In a robot's cage lift, this crank takes the drive of a 20-tooth, module 2.5 pinion, 22 mm wide, and passes it to three places. It sits on a 25 mm shaft with an 8 by 7 mm key. From the shaft's axis, a pressed-in 18 mm pin at radius 60 mm lifts up to 2.2 kN, and a pressed-in 16 mm pin at radius 65 mm, 95 degrees further round, pushes a coupler with up to 4.1 kN. The crank swings from 30 degrees below level to 30 above, with 2 degrees to spare. The pinion's axis lies 125 mm away, 24 degrees above level on the lifting pin's side. The rated torque is 432 N m, a quarter of which leaves through the shaft. There are 22.5 mm between the wall and the link's bush, and the floor plate is 81 mm below the shaft. 300 a year.

At 125 mm from a 20-tooth pinion the sector belongs to an 80-tooth gear of 100 mm pitch radius. Seen from the lifting pin, the mesh wanders from −6 to +54 degrees. Seventeen teeth, from −15.75 to +60.75 degrees, cover that and the overrun with at least a tooth pitch in hand. A full gear would strike the floor plate.

Teeth and crank are one piece of C45, 20 mm thick, so no joint has to carry the 432 N m between them. The tooth force is 4.3 kN, and bending at the root about 4,320 / (20 × 2.5 × 0.43) = 200 MPa, so the teeth are hardened after hobbing.

The web between hub and rim is left solid. The hub has a radius of 26 mm round the keyed bore. The key carries 108 N m, which presses 108,000 / 12.5 / (20 × 3) = 144 MPa on the keyway. All three bores have lead-ins at both faces for shaft and pins.

The model, in build123d:

```python
"""Sector crank."""

import math
from build123d import *

LEAD = 0.5
KEYS = {16: (5, 5, 3), 20: (6, 6, 3.5), 25: (8, 7, 4), 28: (8, 7, 4)}  # DIN 6885 by shaft: width, height, depth in the shaft
CRANK_R = 60
SHAFT_D = 25
CRANK_T = 20
HUB_R = 26
ARM_R = 65
ARM_ANGLE = 95
ARM_EYE_R = 16
KNEE_SHANK = 18
COUPLER_PIN_D = 16
MODULE = 2.5
SECTOR_TEETH = 80
SECTOR_SPAN = (-3, 13)
BACKLASH = 0.1
SIDES = (-1, 1)
UP = (Align.CENTER, Align.CENTER, Align.MIN)
DOWN = (Align.CENTER, Align.CENTER, Align.MAX)


def polar(r, angle):
    return r * math.cos(math.radians(angle)), r * math.sin(math.radians(angle))


def lever(near_r, far_r, long, angle=0):
    """An arm from a hub at the origin to an eye."""
    lean = math.degrees(math.acos((near_r - far_r) / long))
    eye = Vector(polar(long, angle))
    hub_side, eye_side = ([at + Vector(polar(r, angle + k * lean)) for k in SIDES] for at, r in ((Vector(), near_r), (eye, far_r)))
    with BuildSketch() as flat:
        with BuildLine():
            Line(hub_side[0], eye_side[0])
            ThreePointArc(eye_side[0], polar(long + far_r, angle), eye_side[1])
            Line(eye_side[1], hub_side[1])
            ThreePointArc(hub_side[1], polar(-near_r, angle), hub_side[0])
        make_face()
    return flat.sketch


def teeth(module, count):
    """Involute teeth of 20 degrees, one on +x, with the rounded roots that a hob leaves."""
    pitch_r, alpha = module * count / 2, math.radians(20)
    base_r, root_r, tip_r = pitch_r * math.cos(alpha), pitch_r - 1.25 * module, pitch_r + module

    def half(r):
        press = math.acos(min(base_r / r, 1))
        return math.degrees((math.pi * module / 2 - BACKLASH) / (2 * pitch_r) + math.tan(alpha) - alpha - math.tan(press) + press)

    foot_r, toe_r = max(base_r, pitch_r - 0.9 * module), pitch_r - (1 - 3 / count) * module
    flank = [(r, half(r)) for r in (foot_r + (tip_r - foot_r) * k / 4 for k in range(5))]
    toe, heel = (toe_r, half(toe_r)), (root_r, half(toe_r) + math.degrees(0.38 * module / root_r))
    with BuildSketch() as flat:
        with BuildLine():
            for turn in (360 * k / count for k in range(count)):
                for way in SIDES:
                    side = [polar(r, turn + way * a) for r, a in [heel, toe] + flank]
                    RadiusArc(side[1], side[0], way * module / 2)
                    Line(side[1], side[2])
                    Spline(*side[2:])
                Line(*[polar(tip_r, turn + way * flank[-1][1]) for way in SIDES])
                Line(polar(root_r, turn + heel[1]), polar(root_r, turn + 360 / count - heel[1]))
        make_face()
    return flat.sketch


def holes(d, spots, z=0, sink=0):
    """Through holes along z, to subtract; sink is the diameter of a countersink in the face at z."""
    with BuildPart() as cut:
        with Locations(*[(u, v, z) for u, v in spots]):
            Cylinder(d / 2, 100)
            if sink:
                Cone(d / 2, sink / 2, (sink - d) / 2, align=DOWN)
    return cut.part


def seats(d, spots, z):
    """Reamed or bored holes with a lead-in at z."""
    return holes(d, spots, z, d + 2 * LEAD)


def key_top(d):
    """From the axis to the floor of a hub's keyway."""
    return d / 2 + KEYS[d][1] - KEYS[d][2] + 0.3


def keyed_bore(d, t):
    """A hub's bore, with a lead-in at both ends and its keyway on +x."""
    with BuildPart() as cut:
        Cylinder(d / 2, t, align=UP)
        Cone(d / 2 + LEAD, d / 2, LEAD, align=UP)
        with Locations((0, 0, t)):
            Cone(d / 2, d / 2 + LEAD, LEAD, align=DOWN)
        Box(key_top(d), KEYS[d][0], t, align=(Align.MIN, Align.CENTER, Align.MIN))
    return cut.part


ARM_EYE = polar(ARM_R, ARM_ANGLE)


def sector_outline(rim):
    """The sector crank's outline, with rim as its toothed or plain edge."""
    first, last = ((k + way / 2) * 360 / SECTOR_TEETH for k, way in zip(SECTOR_SPAN, SIDES))
    far = MODULE * SECTOR_TEETH
    with BuildSketch() as flat:
        add(rim)
        Polygon((0, -HUB_R), polar(far / 2 - 8, first), polar(far, first), polar(far, last), polar(far / 2 - 8, last), ARM_EYE, (0, 0), align=None, mode=Mode.INTERSECT)
        add(lever(HUB_R, ARM_EYE_R, ARM_R, ARM_ANGLE))
    return flat.sketch


flat = sector_outline(teeth(MODULE, SECTOR_TEETH))

with BuildPart() as part:
    extrude(flat, amount=CRANK_T)
    add(keyed_bore(SHAFT_D, CRANK_T), mode=Mode.SUBTRACT)
    for d, spot in ((KNEE_SHANK, (CRANK_R, 0)), (COUPLER_PIN_D, ARM_EYE)):
        add(seats(d, [spot], CRANK_T), mode=Mode.SUBTRACT)
        with Locations(spot):
            Cone(d / 2 + LEAD, d / 2, LEAD, align=UP, mode=Mode.SUBTRACT)

result = part.part
```
